Above the mains supply and control board of a tissue processor sits a downdraft fan, and solvent spilt into its filter can drip through. This part keeps the drips off the electronics and steadies the upright chassis that carries them. Measured from the cabinet's middle, it lies at one level on a front wall 110 mm behind, which runs from the cabinet's side, 348 mm right, to 216 mm left, and on the chassis's flange, 234 to 258 mm behind. M4 threads wait 122 and 249 mm behind, each at 280 and 60 mm right and 190 mm left. The fan hangs 43 mm above that level, a bracket above it starts 318 mm right, and the rear panel is 275 mm behind. A mains plug pushed in with 50 N, 209 mm up the 356 mm high chassis, must not rock it. The chassis is bare galvanised steel and earthed. Wires are plugged in from above first. Quantity: 400 a year.

The plug's push reaches the top of the chassis as 50 N x 209 / 356 = 29 N. A flat sheet screwed to both the chassis and the front wall takes that in its own plane, so 1.5 mm is ample.

It is laser-cut and folded from galvanised steel. The one corner where two folded edges meet is ground clear of zinc, welded shut and touched up with zinc paint. Nobody sees the sheet, so it needs no other paint, and its bare zinc touches the chassis and is earthed through it. Six 5 mm holes take M4 screws from above, so it goes on after the wires are plugged in.

The sheet is 536 mm wide. It overhangs the front wall by 8 mm and the left end by 4 mm, so that drips fall outside the box. At the rear a 15 mm edge is folded up, which stops liquid running back to the mains connections and stiffens the sheet. It stays 28 mm below the fan. The right end, at 316 mm, clears the bracket during lowering.

That end has a 15 mm edge folded up too, with its outer face at 316 mm. The box runs on 32 mm beyond it, so with a plain end, on a floor that leans to the right, solvent would run off into the box, about 20 mm from the mains supply. The edge turns it to the front, where it drips outside the box. The welded corner keeps it from leaking out between the two edges.

CAD program (OpenSCAD, mm):

```openscad
// Roof. Braces the chassis, and sheds what is spilt through the downdraft filter.
// x runs back and y left from the cabinet's middle; z runs up from the floor.

$fn = 96;
eps = 0.01;

function grid(us, vs) = [for (u = us, v = vs) [u, v]];

THIN = 1.5;
CHASSIS_X = 236;
CHASSIS_TOP = 1030;
WALL_X = 110;
WALL_Y = 216;
ROOF_FRONT = grid([WALL_X + 12], [-280, -60, 190]);
ROOF_BACK = grid([CHASSIS_X + 13], [-280, -60, 190]);

x = CHASSIS_X + 26;
front = WALL_X - 8;
right = -316;
left = WALL_Y + 4;
lip = 15;

module holes(a, b, d, centres) {
    for (c = centres)
        translate([c[0], c[1], a - eps])
            cylinder(d = d, h = b - a + 2 * eps);
}

// The area above and inside the bend at edge, as far as the open end. The bend's corner has radius r.
module within_bend(edge, open, r, over = 0) {
    u = edge - 2 * THIN;
    v = CHASSIS_TOP + 2 * THIN;
    top = CHASSIS_TOP + lip + over;
    hull() {
        translate([u, v]) circle(r);
        polygon([[open - over, v - r], [u + r, top], [open - over, top]]);
    }
}

// The room inside both bends. Each is drawn 1 mm too long at both ends, and the other trims it.
module within_bends(r, over = 0) {
    intersection() {
        translate([0, left + 1, 0])
            rotate([90, 0, 0])
                linear_extrude(left - right + 2)
                    within_bend(x, front, r, over);
        translate([x + 1, 0, 0])
            rotate([90, 0, -90])
                linear_extrude(x - front + 2)
                    within_bend(-right, -left, r, over);
    }
}

// Sheet folded up along the back and the right end, with inside radius THIN. Their corner is welded shut.
module fold() {
    difference() {
        within_bends(2 * THIN);
        within_bends(THIN, eps);
    }
}

difference() {
    fold();
    holes(CHASSIS_TOP, CHASSIS_TOP + THIN, 5, concat(ROOF_FRONT, ROOF_BACK));
}
```
